Each motor of a toy quadcopter is held from above by this piece and from below by a matching foot, which meet on a plane z = 0. With the motor's axis as origin and the body toward -x, the can is 6 mm across and 16 long, its upper face at z = 8.4, with a nose 2.2 mm wide; the propeller's hub starts at z = 11.1. At x = -11.5 a 2.8 mm spigot rises to z = 1.0, and a post presses down at z = 1.2. The body's wall, at x = -6.5, has a round 6.6 mm mouth centred on z = 0. Two horns of the foot, 1.3 mm high, rise at x = -4.7 to -4.0 on a 5.25 mm circle. A landing or a hand on the body sends 5 N through the joint, and pulling off the propeller lifts the can. The motor takes 3 W at full thrust and needs air. It must stay on the spigot during assembly. 200,000 a year.

Injection-moulded PA6 stays stiff in thin walls and tolerates a warm motor. The pod is 7.8 mm across round a 6.2 mm bore, where four flat crush ribs stand in to 5.9 mm and grip the can without straining the wall. A cap 0.8 mm thick, with a 4 mm hole for the nose, stops the can's face, so thrust and a pull on the propeller end there. Four windows 2.3 mm wide, from z = 5 up through the cap, let air reach the can.

Half a 6.6 mm tube fills the body's mouth without play. It is hollow to 5.2 mm, which the horns fit. With 5 N at the motor's axis, 6.5 mm from the mouth, this half alone would see 33 N mm and about 11 MPa.

The hub is 1.2 mm thick to meet the post. Its 2.75 mm hole is 0.05 mm tight on the spigot, so the arm stays put until it is clamped.

CAD program (FreeCAD, mm):

```python
"""Arm."""

import math
import FreeCAD as App
import Part
from FreeCAD import Vector

DRAFT = 1
LEAD_IN = 0.3
ROOT_R = 0.3  # where the tube meets the pod
CRUSH = 0.05  # across a seat that grips; ground core pins and inserts hold such seats to 0.02
MOTOR_R = 33.5  # centre to a rotor's axis
BOSS_R = 22  # centre to a spigot's axis
ARM_L = MOTOR_R - BOSS_R
SPIGOT_D = 2.8
ARM_WALL = 0.7
TUBE_D = 6.6
POD_D, POD_TOP, POD_EDGE, POD_CAP, POD_HOLE = 7.8, 9.2, 0.6, 0.8, 4
POD_BORE, POD_GRIP = 6.2, 5.9  # crush ribs grip the 6 mm can
WINDOW_W, WINDOW_BACK = 2.3, 2.7
UPPER_WINDOW_SILL = 5
HUB_D, HUB_H = 4.6, 1.2  # one on each half
TUBE_END = 2.3  # from the spigot's axis
POST_DRAFT = 0.6
MOTOR_FACE = POD_TOP - POD_CAP
X, Z = Vector(1, 0, 0), Vector(0, 0, 1)


def pin(d, z0, z1, draft=DRAFT):
    """A drafted round pin, d across at z0, that narrows toward z1."""
    h = z1 - z0
    return Part.makeCone(d / 2, d / 2 - h * math.tan(math.radians(draft)), h, Vector(0, 0, z0))


def socket_hole(d, z0, z1, lead=LEAD_IN):
    """The room of a straight hole from z0 to z1, with a lead-in at z0."""
    profile = Part.makePolygon([
        Vector(0, 0, z0),
        Vector(d / 2 + lead / 2, 0, z0),
        Vector(d / 2, 0, z0 + lead),
        Vector(d / 2, 0, z1),
        Vector(0, 0, z1),
        Vector(0, 0, z0),
    ])
    return Part.Face(profile).revolve(Vector(), Z, 360)


def ribbed_hole(d, grip_d, z0, z1, draft=DRAFT / 2):
    """The room of a bore whose four flat crush ribs stand in to grip_d, with a lead-in at z0. The ribs yield; the wall round them is hardly strained."""
    ribs = Part.makeBox(grip_d, grip_d, z1 - z0, Vector(-grip_d / 2, -grip_d / 2, z0))
    lead = Part.makeCone(d / 2 + LEAD_IN / 6, (grip_d - LEAD_IN) / 2, 2 * LEAD_IN, Vector(0, 0, z0))
    return pin(d, z0, z1, draft).common(ribs).fuse(lead).removeSplitter()


def half_round(points):
    """The upper half of a round body along x, from its outline (x, radius)."""
    outline = [Vector(x, r, 0) for x, r in points]
    return Part.Face(Part.makePolygon(outline + outline[:1])).revolve(Vector(), X, 180)


def windows(z0, z1):
    """Four straight slots round a pod, from z0 to z1, that run out through its end."""
    slot = Part.makeBox(WINDOW_W, WINDOW_W, z1 - z0, Vector(WINDOW_BACK, -WINDOW_W / 2, z0))
    return [slot.rotated(Vector(), Z, 45 + 90 * i) for i in range(4)]


def arm_root():
    """The upper half of the round tube, with its hub on its inner end. About the motor's axis, with the body toward -x."""
    x0, r = TUBE_END - ARM_L, TUBE_D / 2
    tube = half_round([(x0, 0), (x0, r - ARM_WALL), (x0 + ARM_WALL, r), (0, r), (0, 0)])
    hub_r = HUB_D / 2
    hub_end = -ARM_L + TUBE_END + ARM_WALL
    left, right = Vector(-ARM_L, hub_r, 0), Vector(-ARM_L, -hub_r, 0)
    nose = Part.Arc(left, Vector(-ARM_L - hub_r, 0, 0), right).toShape()
    sides = Part.makePolygon([right, Vector(hub_end, -hub_r, 0), Vector(hub_end, hub_r, 0), left])
    hub = Part.Face(Part.Wire([nose] + sides.Edges)).extrude(Vector(0, 0, HUB_H))
    return tube.fuse(hub).removeSplitter()


def tube_hollow(end):
    x0, r = TUBE_END + 1.5 * ARM_WALL - ARM_L, TUBE_D / 2 - ARM_WALL
    return half_round([(x0, 0), (x0, r), (end, r), (end, 0)])


def arm_skin():
    skin = arm_root().fuse(pin(POD_D, 0, POD_TOP, POST_DRAFT)).removeSplitter()
    root = [e for e in skin.Edges if isinstance(e.Curve, Part.BSplineCurve)]
    skin = skin.makeFillet(ROOT_R, root)
    rim = [e for e in skin.Edges if e.CenterOfMass.z > POD_TOP - 0.01]
    skin = skin.makeFillet(POD_EDGE, rim)
    return skin.cut(windows(UPPER_WINDOW_SILL, POD_TOP))


arm = arm_skin()
arm = arm.cut(tube_hollow(-POD_D / 2))
arm = arm.cut(ribbed_hole(POD_BORE, POD_GRIP, 0, MOTOR_FACE))
arm = arm.cut(Part.makeCylinder(POD_HOLE / 2, POD_TOP))
arm = arm.cut(socket_hole(SPIGOT_D - CRUSH, 0, HUB_H).translated(Vector(-ARM_L, 0, 0)))

result = arm.removeSplitter()
Part.show(result)
```
